We need the right-hand main rail of a small four-wheeled rink robot, two a year, for wet cold air. Take x forward from the rear axle and y as distance from the robot's middle, in mm.

The wheels hold the rail up at x 0 and 445. It carries 60 N spread between them, three times that in a knock. A floor lies on top, its edge at y 176. Cross members bolt underneath. The bodywork's inside is at y 192; its 8 mm ledges, centred on y 188, stand on the rail's ends at x -70 and 484.

M4 screws: (105/313,156/181), (471,156), (±15,182), (±16.5,156), (62/78/260/276,181), (-55,165), (144/255/290/330,160). A steering housing's 18 mm spigot passes at (445,170), with four M3 screws on a 28 circle, at 45 degrees to x. An M6 steering stop sits at (471,170).

Knocks bring 180 N over a 445 span: 180 x 445 / 8 = 10 N m. A flat 40 x 2 strip would see about 375 MPa and fail. A 40 x 15 x 2 angle has about 120 mm³ of section modulus even through a pair of holes, so it sees some 83 MPa and sags 2 mm.

It is a sawn length of 6063-T6 angle, 554 long, drilled in a jig. The 40 mm leg lies flat and points inward, which gives every screw from y 156 to 182 a seat. The short leg stands up at the outer edge, beside the floor, with its outer face at y 188. That leaves 4 mm to the bodywork, and its top edge carries the ledges.

The spigot hole is 18.25, a quarter of a millimetre over the spigot. M4 holes are 4.5, M3 3.4 and M6 6.6.

The part in build123d (millimetres):

```python
"""Right rail. x runs forward from the rear axle; y = 0 on the outer face, 188 from the robot's middle, and rises inward; z = 0 under the flat leg."""

import math
from build123d import *

WHEELBASE = 445
REAR_HUB_Y = 210
SIDES = (-1, 1)  # right, left
LATCH_X = (70, 268)
REST_BOLT_Y = 181
REST_PITCH = 16
CLEAR = {2: 2.4, 2.5: 2.9, 3: 3.4, 4: 4.5, 6: 6.6}  # holes for screws
RAIL, RAIL_X, RAIL_Y = (40, 15, 2), (-70, 484), 188  # angle: width, height, wall; its upright leg is outboard
CROSS_X = (92, 300)
CROSS_BOLT_U = 13
FRAME_BOLT_Y = (156, 181)
DECK_BOLT = (-55, 165)
BEARING_FLANGE = (25, 1.5)
BLOCK_T = 15
BLOCK_PITCH = 30
REAR_COLLAR_L = 19
BEARING_SPAN = BLOCK_T + 2 * BEARING_FLANGE[1]
REAR_BLOCK_Y = REAR_HUB_Y - REAR_COLLAR_L - BEARING_SPAN / 2
MOUNT_PITCH = 33
KINGPIN_Y = 170
STOP_R = 26
HOUSING_D = 18
HOUSING_PCD = 28
SADDLE_X = (82, 160)
SADDLE_BOLT_Y = (123, 157)
RIBS_X = (144, 255)
RAIL_POST_Y = -160
RAIL_POSTS = [(x, RAIL_POST_Y) for x in RIBS_X]
BOX_AT = (310, -170)
BOX_BOLT_X = 20
BOX_BOLT_Y = (-136, -160)
SERVICE_BOLTS = ((276, 169), (336, 169))


def mid(pair):
    return (pair[0] + pair[1]) / 2


def span(pair):
    return pair[1] - pair[0]


def grid(dx, dy, x=0, y=0):
    """The corners of a rectangle of these half sizes."""
    return [(x + i * dx, y + j * dy) for i in SIDES for j in SIDES]


def circle_of(d):
    """Four holes on a bolt circle."""
    return grid(d / 2 * math.sqrt(0.5), d / 2 * math.sqrt(0.5))


BLOCK_BOLTS = [(j * BLOCK_PITCH / 2, REAR_BLOCK_Y) for j in SIDES]
HOUSING_BOLTS = [(WHEELBASE + x, KINGPIN_Y + y) for x, y in circle_of(HOUSING_PCD)]
STOP_BOLT = (WHEELBASE + STOP_R, KINGPIN_Y)
REST_BOLTS = [(x + j * REST_PITCH / 2, REST_BOLT_Y) for x in LATCH_X for j in SIDES]
FRONT_BOLT_X = RAIL_X[1] - CROSS_BOLT_U  # the steering stop is the front member's second bolt
CROSS_BOLTS = [(x + CROSS_BOLT_U, y) for x in CROSS_X for y in FRAME_BOLT_Y] + [(FRONT_BOLT_X, FRAME_BOLT_Y[0])]
MOUNT_BOLTS = [(j * MOUNT_PITCH / 2, FRAME_BOLT_Y[0]) for j in SIDES]
SADDLE_BOLTS = [[(x, y) for x in SADDLE_X] for y in SADDLE_BOLT_Y]
BOX_BOLTS, BOX_RAIL_BOLTS = ([(BOX_AT[0] + j * BOX_BOLT_X, y) for j in SIDES] for y in BOX_BOLT_Y)


def deck_bolts(side):
    """x and distance from the middle of the screws that pass through both the deck and a rail."""
    return [DECK_BOLT, *([*SADDLE_BOLTS[1], *SERVICE_BOLTS] if side > 0 else [(x, -y) for x, y in (*RAIL_POSTS, *BOX_RAIL_BOLTS)])]


def rail_holes(side):
    """x, distance from the middle and diameter of each hole in a rail."""
    bolts = [*CROSS_BOLTS, *BLOCK_BOLTS, *MOUNT_BOLTS, *REST_BOLTS, *deck_bolts(side)]
    return [(x, y, CLEAR[4]) for x, y in bolts] + [(x, y, CLEAR[3]) for x, y in HOUSING_BOLTS] + [(*STOP_BOLT, CLEAR[6]), (WHEELBASE, KINGPIN_Y, HOUSING_D + 0.25)]


def area(u, v, r=0):
    """A rectangle between two pairs of limits."""
    with BuildSketch(mode=Mode.PRIVATE) as field:
        with Locations((mid(u), mid(v))):
            RectangleRounded(span(u), span(v), r) if r else Rectangle(span(u), span(v))
    return field.sketch


side = -1

with BuildPart() as rail:
    with BuildSketch(Plane.YZ.offset(RAIL_X[0])):
        add(area(sorted((0, -side * RAIL[0])), (0, RAIL[2])))
        add(area(sorted((0, -side * RAIL[2])), (0, RAIL[1])))
    extrude(amount=span(RAIL_X))
    for x, y, d in rail_holes(side):
        with Locations((x, side * (y - RAIL_Y), RAIL[2])):
            Hole(d / 2, RAIL[2])

result = rail.part
```
